Closes a pool cleaner's dry motor box, 3 m under water up to 35 °C; 20,000 a year. Datum: pool floor under the robot's middle; x rearward, z up, mm.

- Box: opening 100 × 204 centred on x −86; rim at z 132 with an O-ring 4.9 outside the opening. Screws x −147.5/−24.5, y ±30/±85, and x −76, y ±113.5.
- Pump motor, upright at x −68: Ø57, 72 long, face z 168, four M4 on Ø38 with bonded sealing washers under their heads, Ø8 shaft upward through two 8 × 16 × 7 lip seals. It loses 22 W, through poured filler.
- Pump duct: four 4.2 screws at radius 47, on the diagonals, seats z 149.
- Lamp dome: x −52, y −58, z 144.2; O-ring 22 × 2; three 2.9 screws at radius 18.5.
- Power receptacle: M16 with a flat, and an O-ring under its flange, x −84, y −74, turned −24°.

The motor's face lies 36 mm above the box's rim, so the cover grows a round tower over it. That also solves the cooling. The tower stands in the pumped water, and its inside leaves a little over 1 mm round the motor for the filler. Through 3.2 mm of wall and some 95 cm², 22 W need roughly 22 × 0.0032 / (0.25 × 0.0095) = 30 K, to be tested.

PBT-GF30 keeps plate and seal seats stiff and true in water. The plate is 3.2 mm thick, and five ribs of 5.8 mm brace the areas beside the tower. Its underside is flat where it meets the O-ring.

On the tower a housing holds both lip seals in one bore, in line with the shaft. Four bosses bring the duct's seats up to their height. The lamp stands on a hollow plinth with its own O-ring groove, 1.5 mm deep for a 2 mm cord. The receptacle's hole has a flat, so its plug always points the same way.

CAD program (FreeCAD, mm):

```python
"""Motor cover. No wire passes it in the water: the supply comes through a potted receptacle, and the lamp stands in a dry dome."""

import math
import FreeCAD as App
import Part
from FreeCAD import Vector

SIDES = (-1, 1)
DRAFT = math.tan(math.radians(0.6))  # on ribs, bosses, bores and hidden walls
BOSS, PILOT, CLEAR = 8.4, 3.3, 4.6  # for 4.2
SMALL_BOSS = 6.4
SMALL_PILOT = 2.3
BOX_X = (-136, -36)
BOX_Y = 102
BOX_TOP = 132
BOX_WALL = 3.2
BOX_R = 3
BOX_SCREWS = [(x, s * y) for x in (BOX_X[0] - 11.5, BOX_X[1] + 11.5) for y in (30, 85) for s in SIDES] + [(-76, s * (BOX_Y + 11.5)) for s in SIDES]
SEAL = (16, 7)
NOSE_D = 22.6
COVER_TOP = BOX_TOP + BOX_WALL
PUMP_X = -68
PUMP_Z = 168
PUMP_D = 57
PUMP_PCD = 38
SOCKET_AT = (-84, -74)
SOCKET_D = 16
SOCKET_FLAT = 6.8
PLUG_TURN = -24
DUCT_LEG_R = 47
DUCT_FOOT_Z = 149
LAMP_AT = (-52, -58)
LAMP_Z = COVER_TOP + 9
LAMP_EAR = 18.5
LAMP_RING = (22, 2)
UP, DOWN = Vector(0, 0, 1), Vector(0, 0, -1)


def polar(r, angle):
    return r * math.cos(math.radians(angle)), r * math.sin(math.radians(angle))


def taper(at, way, length, d, draft=DRAFT):
    """A round boss or core pin that is d across at its root and thinner toward its tip."""
    return Part.makeCone(d / 2, d / 2 - draft * length, length, Vector(*at), way)


def pin(at, way, length, d):
    return Part.makeCylinder(d / 2, length, Vector(*at), way)


def pilot(at, way, length, d):
    """A cored hole for a thread-forming screw: d where the thread grips."""
    return taper(at, way, length, d + 12 * DRAFT)


def block(x, y, z):
    return Part.makeBox(x[1] - x[0], y[1] - y[0], z[1] - z[0], Vector(x[0], y[0], z[0]))


def outline(at, size, radius):
    """A rectangle about at, with rounded corners if it has a radius."""
    x, y, z = at
    a, b = size[0] / 2 - radius, size[1] / 2 - radius
    corners = [(x + a, y + b), (x - a, y + b), (x - a, y - b), (x + a, y - b)]
    if not radius:
        points = [Vector(cx, cy, z) for cx, cy in corners]
        return Part.makePolygon(points + points[:1])
    arcs = []
    for k, (cx, cy) in enumerate(corners):
        arcs.append([Vector(cx + px, cy + py, z) for px, py in [polar(radius, 90 * k + t) for t in (0, 45, 90)]])
    edges = []
    for k, arc in enumerate(arcs):
        edges.append(Part.Arc(*arc).toShape())
        edges.append(Part.LineSegment(arc[2], arcs[(k + 1) % 4][0]).toShape())
    return Part.Wire(edges)


def slab(at, size, radius, high, draft=DRAFT):
    """A rounded block, of that size at its root, which tapers toward its tip."""
    x, y, z = at
    less = draft * high
    root = outline(at, size, radius)
    tip = outline((x, y, z + high), [v - 2 * less for v in size], radius - less if radius else 0)
    return Part.makeLoft([root, tip], True, True)


BOX_MIDDLE, BOX_SIZE = sum(BOX_X) / 2, (BOX_X[1] - BOX_X[0], 2 * BOX_Y)
GROOVE_AT = 4.9  # from the inside of the box
PUMP_SCREWS = [polar(PUMP_PCD / 2, 90 * k) for k in range(4)]
DUCT_SCREWS = [polar(DUCT_LEG_R, 45 + 90 * k) for k in range(4)]
LAMP_SCREWS = [polar(LAMP_EAR, 60 + 120 * k) for k in range(3)]
SEAL_DEEP = 2 * SEAL[1] + 0.5


def box_slab(grow, z, high, draft):
    return slab((BOX_MIDDLE, 0, z), [v + 2 * grow for v in BOX_SIZE], BOX_R + grow, high, draft)


def seal_seat(z):
    """Bore for two lip seals from z up, with a lead-in."""
    r = SEAL[0] / 2 - 0.04
    seat = Part.makeCone(r - DRAFT * SEAL_DEEP, r, SEAL_DEEP - 0.5, Vector(PUMP_X, 0, z))
    return seat.fuse(Part.makeCone(r, r + 0.4, 0.5, Vector(PUMP_X, 0, z + SEAL_DEEP - 0.5)))


def tower_room():
    return taper((PUMP_X, 0, BOX_TOP), UP, PUMP_Z - BOX_TOP, PUMP_D + 3)


def socket_place():
    return App.Placement(Vector(*SOCKET_AT, COVER_TOP), App.Rotation(Vector(0, 0, 1), PLUG_TURN))


def socket_shank(z, length, more=0):
    """The receptacle's M16 thread with its flat, which clocks the plug."""
    return pin((0, 0, z), UP, length, SOCKET_D + more).cut(block((SOCKET_FLAT + more / 2, 10), (-10, 10), (z, z + length)))


def plinth_room():
    """Under the plinth on which the lamp stands."""
    return taper((*LAMP_AT, BOX_TOP), UP, LAMP_Z - COVER_TOP, LAMP_RING[0] + 3.6)


top, (bore, cord) = PUMP_Z + BOX_WALL, LAMP_RING
cover = box_slab(GROOVE_AT + 4.5, BOX_TOP, BOX_WALL, 0.02)
cover = cover.multiFuse([taper((x, y, BOX_TOP), UP, BOX_WALL, BOSS + 1, 0.02) for x, y in BOX_SCREWS]).removeSplitter()
cover = cover.multiFuse([taper((PUMP_X, 0, COVER_TOP), UP, top - COVER_TOP, PUMP_D + 3 + 2 * BOX_WALL), taper((PUMP_X, 0, top), UP, SEAL_DEEP, NOSE_D)]).removeSplitter()
cover = cover.multiFuse([taper((PUMP_X + x, y, COVER_TOP), UP, DUCT_FOOT_Z - COVER_TOP, BOSS + 0.3) for x, y in DUCT_SCREWS]).removeSplitter()
cover = cover.multiFuse([taper((LAMP_AT[0] + x, LAMP_AT[1] + y, COVER_TOP), UP, LAMP_Z - COVER_TOP, d) for x, y, d in [(0, 0, bore + 9.4)] + [(*at, SMALL_BOSS + 0.5) for at in LAMP_SCREWS]]).removeSplitter()
cover = cover.multiFuse([slab((x, y, COVER_TOP), size, 0, 5.8) for x, y, size in [(-122, k * 69, (44, 2.2)) for k in (-1, 0, 1)] + [(x, 68, (2.2, 80)) for x in (-84, -62)]]).removeSplitter()
cover = cover.cut([tower_room(), plinth_room(), seal_seat(top), pin((PUMP_X, 0, PUMP_Z), UP, BOX_WALL, 12.2)])
cover = cover.cut([pilot((PUMP_X + x, y, DUCT_FOOT_Z), DOWN, DUCT_FOOT_Z - COVER_TOP, PILOT) for x, y in DUCT_SCREWS])
cover = cover.cut([pilot((LAMP_AT[0] + x, LAMP_AT[1] + y, LAMP_Z), DOWN, 9.5, SMALL_PILOT) for x, y in LAMP_SCREWS])
cover = cover.cut([pin((x, y, BOX_TOP), UP, BOX_WALL, CLEAR) for x, y in BOX_SCREWS] + [pin((PUMP_X + x, y, PUMP_Z), UP, BOX_WALL, 4.3) for x, y in PUMP_SCREWS])
cover = cover.cut([socket_shank(-BOX_WALL, BOX_WALL, 0.2).transformed(socket_place().toMatrix()), taper((*LAMP_AT, LAMP_Z), DOWN, BOX_WALL, 12)])
cover = cover.cut(pin((*LAMP_AT, LAMP_Z), DOWN, 0.75 * cord, bore + 2.8 * cord).cut(pin((*LAMP_AT, LAMP_Z), DOWN, 0.75 * cord, bore)))

result = cover.removeSplitter()
Part.show(result)
```
